Design the pull rod for a grey-filter slider inside a microscope's arm. The operator pushes and pulls it with two fingers.

Take the slider's end face, with the filter in the beam, as zero, and measure outwards.

- The slider has an M3 hole, 7 mm deep, in that face.
- The rod passes a 4.2 mm hole in a cheek from 31 to 35, then a 4.5 mm hole in the arm's wall, whose outer face is at 55.
- Pushed in, the rod itself must stop the slider at zero, against that outer face. Pulled out, the slider travels 31 mm and stops on the cheek.

A ball detent resists with about 3 N. For service the rod must come out from outside, with the arm still closed. Stray light inside the arm is unwelcome. 100 a year.

Everything inside the wall has to pass a 4.2 mm hole, so the stem is 3.96 mm, ground to slide cleanly. An M3 end, 6 mm long, screws into the slider and lets the rod be removed from outside.

The inner stop is an 8 mm collar whose face lies 55 mm from the slider. It meets the wall just as the filter reaches the beam. The collar is 2 mm thick.

The knob is also 8 mm, from 62 to 74. Between collar and knob the rod necks back to 3.96 mm for 5 mm, so fingertips find an edge to pull on even when the rod is home. Four shallow grooves add grip.

Strength is ample: 3 N on the 2.3 mm thread groove is 0.7 MPa. A long thin stem gets knocked sideways, though, so I use 42CrMo4 rather than aluminium. It is turned in stages from the collet, because it is slender, and blackened against reflections.

The part in OpenSCAD (millimetres):

```openscad
// ND rod.

$fn = 96;
eps = 0.01;

RUN = 0.04;  // comes off a shaft that turns or slides
FRAME_W = 138;
SIDE = FRAME_W / 2;
ND_SIZE = [28, 8];
PULL_ROD_D = 4;
PULL_THREAD = 3;
PULL_THREAD_L = 6;
PULL_THREAD_PITCH = 0.5;
ND_STOP_Z = SIDE - ND_SIZE[0] / 2;

d = PULL_ROD_D - RUN;
start = ND_STOP_Z + 7;
end = ND_STOP_Z + 19;
knob_d = 8;
knob_fillet = 0.8;

// The groove in which the outside thread ends
relief_l = max(1.2, 1.5 * PULL_THREAD_PITCH);
relief_d = PULL_THREAD - 1.4 * PULL_THREAD_PITCH;

// Grooves of the knob
groove_count = 4;
groove_pitch = 2.2;
groove_w = 0.8;
groove_d = knob_d - 1.2;


// Half section of a shaft's step, from z = a to z = b.
module step(d, a, b) {
    translate([0, a]) square([d / 2, b - a]);
}

// Half section of a groove from z = a to z = b, open to the outside.
module groove(a, b, root, outside) {
    translate([root / 2, a]) square([(outside - root) / 2 + eps, b - a]);
}

// Half section of the stop collar and knob, with its end rounded.
module knob() {
    hull() {
        step(knob_d, ND_STOP_Z, end - knob_fillet);
        step(knob_d - 2 * knob_fillet, ND_STOP_Z, end);
        translate([knob_d / 2 - knob_fillet, end - knob_fillet]) circle(knob_fillet);
    }
}

rotate_extrude()
difference() {
    union() {
        step(PULL_THREAD, -PULL_THREAD_L, 0);
        step(d, 0, ND_STOP_Z + eps);
        knob();
    }

    groove(-relief_l, 0, relief_d, PULL_THREAD);

    for (k = [0 : groove_count - 1]) {
        z = (start + end) / 2 + (k - (groove_count - 1) / 2) * groove_pitch;
        groove(z - groove_w / 2, z + groove_w / 2, groove_d, knob_d);
    }

    // the ND rod has one more, behind its stop collar
    groove(ND_STOP_Z + 2, start, d, knob_d);
}
```
